The roof cover of a camera drone keeps rain and sand off electronics on the deck of a tub 140 mm wide, and lets out air from a fan with 750 mm² of open area; 20,000 are needed a year. Measured aft from the joint with the front cover and up from the deck, whose tail is at 270, it leaves 2 mm at that joint for a foam gasket, meets side lugs with 2.3 mm pilot holes at 38 and 218, height 6, and clears an 11 mm wide tail post, which spans heights 6.5 to 26 and stands out from a 30 mm wide tab of the deck, 2 mm inside the tail wall. It carries four sensor units (roof at 66, flanks at 114, tail; the last three at height 44), each with two 15 mm camera hoods 104 apart, a 13.4 x 20.4 mm hood 23 off centre and two 2.2 mm screws 74 apart, plus, on the roof seen from the front, a 12 mm push button at 28 and a 12 mm socket at 48, both 28 left, and a lamp board at 38, 28 right, with 11 mm lenses 20 apart and screws 45 apart.

One cover has to hold four sensor units, lamps, a button and a socket in fixed places, so I mould it in one piece. Polycarbonate, 2 mm thick, withstands knocks. The sides lean in by 1.5° to leave the mould, and three slides form the openings in flanks and tail.

Camera openings are 15.7 mm, which leaves about 0.3 mm round each hood. Two bosses hold the lamp board 6 mm below the roof's inner face. The post's notch is 12 mm wide and open at the bottom, so the hood can be lowered over it. This leaves a hole 12 mm wide and 6.5 mm high below the post. The deck's tab alone would only screen it, and rain and sand would get in round the tab. I therefore ask the deck's designer for a closed-cell foam pad of 30 x 30 x 3 mm on the tab, cut out to fit tightly round the post; the tail wall squeezes it to about 2 mm. I also ask for a tab 30 mm high: at 27.5 mm it would back the pad only 1 mm above the notch, and at 30 mm it still clears the tail's sensor unit by nearly 1 mm. The hood is lowered 1 mm aft of its place and then pushed forward, so that its edge doesn't catch the pad.

Warm air leaves through eight slots of 3.4 x 28 mm in each side. Together they open about 1,500 mm², twice the fan's area, which leaves room for filters behind them. The rear half of the roof falls by 24 mm toward the tail, and the outer edges are rounded to 6 mm.

The model, in CadQuery:

```python
"""Hood. The nose points to -y; the joint with the front cover is at y = -134, the deck's top at z = 335."""

from math import radians, tan
import cadquery as cq

X, Y, Z = cq.Vector(1, 0, 0), cq.Vector(0, 1, 0), cq.Vector(0, 0, 1)
SIDES = (1, -1)
WALL = 2  # moulded shells
DRAFT = 1.5
RIB_DRAFT = 0.55
CLEAR = {2.2: 2.7, 2.5: 2.9, 2.9: 3.4, 3: 3.4}
PILOT = {2.2: 1.75, 2.9: 2.3}  # for tapping screws
BOSS_D = {2.2: 5, 2.9: 6}
HALF_W, WAIST, CROWN, TAIL_TOP = 70, 335, 428, 404
SEAM_Y = -134
TAIL_Y, SLOPE_Y = 136, 0
SEAM_GAP = 2
EYE_Z = 379
GRILLE_PITCH = 6.8
GRILLE_W = 3.4
HOOD_FRONT = SEAM_Y + SEAM_GAP
OUTLET_Y = 86
OUTLET_Z = EYE_Z - 6
OUTLET_SLOTS = 8
PANEL_THREAD = (12, 0.75)
HOOD_SCREW_Y = (-96, 84)
HOOD_SCREW_Z = 341
RETAINER_Z = 347
RETAINER_BOSS = 11
DETENT_R = 8.5
BASELINE = 104
RANGER_X = 23
BRACKET_SCREW_X = 37
LENS_HOOD_D = 15
RANGER_HOOD = (13.4, 20.4, 2)
LAMP_PITCH = 20
LAMP_SCREW_X = 22.5
LAMP_STAND = 6
LENS_D = 11
TOP_SENSOR_Y, TOP_LAMP, PORTS = -68, (28, -96), [(-28, -106), (-28, -86)]
SIDE_SENSOR_Y = -20


def oblong(w, h, r):
    return cq.Sketch().rect(w, h).vertices().fillet(r)


def faceted(facets, inset):
    """A body bounded by facets (point, outward normal) and their mirror images, set in by inset."""
    form = cq.Workplane(origin=(0, 0, WAIST)).box(500, 500, 500)
    for point, normal in facets:
        for s in SIDES if normal[0] else (1,):
            facet = cq.Plane((s * point[0], *point[1:]), None, (s * normal[0], *normal[1:]))
            form = form.cut(cq.Workplane(facet).workplane(offset=-inset).rect(2000, 2000).extrude(1000))
    return form.solids().val()


def rounded(core, radius):
    """The core grown by radius, with all edges rounded."""
    shells = core.shell([], radius).Shells()
    return cq.Workplane(obj=cq.Solid.makeSolid(max(shells, key=lambda s: s.Area())))


def lean(z):
    """How far the hood's drafted walls have come in at z."""
    return (z - WAIST) * tan(radians(DRAFT))


SENSORS = [  # on the outside of crown, both flanks and tail: centre, baseline, way out
    (cq.Vector(0, TOP_SENSOR_Y, CROWN), Y * -1, Z),
    *[(cq.Vector(s * (HALF_W - lean(EYE_Z)), SIDE_SENSOR_Y, EYE_Z), Y * s, X * s) for s in SIDES],
    (cq.Vector(0, TAIL_Y - lean(EYE_Z), EYE_Z), X * -1, Y),
]


def sensor_windows(body, centre, baseline, way):
    """Openings in a shell for one sensor bracket: two eyes, the ranger and two screws."""
    start = centre + way * 0.5
    inward = cq.Workplane(cq.Plane(start, baseline, way * -1))
    eyes = inward.pushPoints([(s * BASELINE / 2, 0) for s in SIDES]).circle((LENS_HOOD_D + 0.7) / 2).extrude(WALL + 1, taper=1)
    ranger = (
        cq.Workplane(cq.Plane(start + baseline * RANGER_X, baseline, way * -1))
        .placeSketch(oblong(RANGER_HOOD[0] + 0.7, RANGER_HOOD[1] + 0.7, 2.3))
        .extrude(WALL + 1, taper=1)
    )
    screws = (
        cq.Workplane(cq.Plane(start, baseline, way * -1))
        .pushPoints([(s * BRACKET_SCREW_X, 0) for s in SIDES])
        .circle(CLEAR[2.2] / 2)
        .extrude(WALL + 1)
    )
    return body.cut(eyes).cut(ranger).cut(screws)


def lamp_seat(body, x, y):
    """Two lens holes and two bosses for a lamp board."""
    lenses = (
        cq.Workplane(origin=(x, y, CROWN - WALL))
        .pushPoints([(0, s * LAMP_PITCH / 2) for s in SIDES])
        .circle((LENS_D + 0.3) / 2)
        .extrude(WALL)
    )
    body = body.cut(lenses)
    for s in SIDES:
        body = screw_boss(body, cq.Vector(x, y + s * LAMP_SCREW_X, CROWN - WALL - LAMP_STAND), LAMP_STAND, 2.2)
    return body


def screw_boss(body, top, height, screw):
    """Boss for a tapping screw, cored from its top down to the wall."""
    t = tan(radians(RIB_DRAFT))
    r, bore = BOSS_D[screw] / 2, PILOT[screw] / 2
    boss = cq.Solid.makeCone(r, r + (height + 0.3) * t, height + 0.3, top, Z)
    pilot = cq.Solid.makeCone(bore, bore - height * t, height, top, Z)
    return body.union(cq.Workplane(obj=boss)).cut(cq.Workplane(obj=pilot))


ROOF_EDGE = ((HALF_W - 14, HOOD_FRONT, CROWN), (5, 0, 6))
SLOPE = (CROWN - TAIL_TOP) / (TAIL_Y - SLOPE_Y)
EDGE_R = 6

t = tan(radians(DRAFT))
core = faceted([
    ((HALF_W, 0, WAIST), (1, 0, t)), ((0, TAIL_Y, WAIST), (0, 1, t)), ((0, 0, CROWN), (0, 0, 1)), ((0, SLOPE_Y, CROWN), (0, SLOPE, 1)),
    ROOF_EDGE, ((HALF_W - 14, SLOPE_Y + 12, CROWN), (5, 6 * SLOPE, 6)),
    ((0, HOOD_FRONT - 60, 0), (0, -1, 0)), ((0, 0, WAIST - 60), (0, 0, -1))], EDGE_R)

hood = rounded(core, EDGE_R).cut(rounded(core, EDGE_R - WALL))
hood = hood.intersect(
    cq.Workplane(origin=(0, HOOD_FRONT, WAIST)).box(200, 300, 120, centered=(True, False, False))
)
for centre, baseline, way in SENSORS:  # roof, flank and tail windows
    hood = sensor_windows(hood, centre, baseline, way)
hood = lamp_seat(hood, *TOP_LAMP)
hood = hood.cut(
    cq.Workplane(origin=(0, 0, CROWN - WALL)).pushPoints(PORTS).circle((PANEL_THREAD[0] + 0.2) / 2).extrude(WALL)
)

# passes the tail post; a foam pad on the deck's tab seals it
hood = hood.cut(
    cq.Workplane("XZ", origin=(0, TAIL_Y, WAIST))
    .placeSketch(oblong(RETAINER_BOSS + 1, 2 * (RETAINER_Z + DETENT_R - WAIST) + RETAINER_BOSS + 1, 5.4))
    .extrude(4, taper=1)
)

hood = hood.cut(
    cq.Workplane("YZ")
    .pushPoints([(y, HOOD_SCREW_Z) for y in HOOD_SCREW_Y])
    .circle(CLEAR[2.9] / 2)
    .extrude(HALF_W, both=True)
)
for s in SIDES:
    for k in range(OUTLET_SLOTS):  # air outlets
        y = OUTLET_Y + (k - (OUTLET_SLOTS - 1) / 2) * GRILLE_PITCH
        hood = hood.cut(
            cq.Workplane(cq.Plane((s * HALF_W, y, OUTLET_Z), (0, 1, 0), (-s, 0, 0)))
            .placeSketch(oblong(GRILLE_W, 28, 1.5))
            .extrude(4, taper=1)
        )

result = hood
```
